Four twisted pairs of Ø2.7, together Ø6.6, pass up through a Ø9.6 hole in a 1.5 mm stainless sheet on top of a furnace shutter, and the sheet's edge must not chafe their insulation. The bush that lines this hole is pushed in by hand from above and has to stay there when the leads are tugged; below the sheet it has a bore of Ø15 to itself, and above it the washers of two screws begin 7.6 mm from the centre. It works in clean-room air, where it may not shed dust, and 120 are made a year.

The bush must shrink to go in and spring back to hold. I turn it from acetal, which is elastic enough for a snap and softer than the sheet's edge against the leads.

The bore is 6.6, the size of the bundle, and the wall in the sheet is 1.5. A collar Ø11 stops the bush from above and clears the washers by 2.1. The barb below is Ø9.9 and begins 1.7 under the collar, which leaves 0.2 of play on the sheet.

A closed ring would resist being squeezed from 9.9 to 9.6. A slit 1.2 wide along the whole length allows it, since the circumference shrinks by π x 0.3 = 0.9. Below the barb the outside tapers to Ø8.6, so the bush finds the hole by itself. The upper mouth widens by 1 mm a side at 45°, where the leads bend away.

The slit must also be narrower than a wire, or the bush wouldn't guard the leads all round. One wire of a twisted pair is only 2.7 / 2 = 1.35 thick, so it could slip into a slit of 2 and chafe on the sheet's edge; it can't enter one of 1.2. That is why the barb stands out by only 0.15 a side: at 0.3 the circumference would have to shrink by π x 0.6 = 1.9, which takes the wider slit. Once the leads are in, they fill the bore and hinder the ring from closing, which helps the low barb to hold.

The part in build123d (millimetres):

```python
"""Outlet bush."""

from build123d import *

OUTLET_BUSH_D = 9.6
OUTLET_MOUTH = 8.6
OUTLET_BARB, OUTLET_GRIP, OUTLET_SLIT, OUTLET_BUSH_L = 0.15, 1.7, 1.2, 5  # the slit bush snaps into its plate; the slit is narrower than a wire
LOOM_D = 6.6


def turned(*points, rounded=None):
    """Revolves a half section of (radius, z) about z. rounded: {radius: its corners}."""
    with BuildSketch(Plane.XZ) as half:
        Polygon(*points, align=None)
        for radius, places in (rounded or {}).items():
            fillet(corners(half, *places), radius)
    revolve(half.sketch.faces(), Axis.Z)


def corners(sketch, *points):
    """The sketch's corners nearest to the points."""
    return [sketch.vertices().sort_by_distance((*p, 0))[0] for p in points]


r, bore, barb = OUTLET_BUSH_D / 2, LOOM_D / 2, OUTLET_BUSH_D / 2 + OUTLET_BARB
with BuildPart() as bush:
    turned((bore, -OUTLET_BUSH_L), (r - 0.5, -OUTLET_BUSH_L), (barb, -OUTLET_GRIP - 1), (barb, -OUTLET_GRIP), (r, -OUTLET_GRIP),  # barb
           (r, 0), (5.5, 0), (5.5, 1), (5, 1.5), (OUTLET_MOUTH / 2, 1.5), (bore, 1.5 + bore - OUTLET_MOUTH / 2))
    Box(OUTLET_SLIT, OUTLET_BUSH_D, 3 * OUTLET_BUSH_L, align=(Align.CENTER, Align.MAX, Align.CENTER), mode=Mode.SUBTRACT)

result = bush.part
```
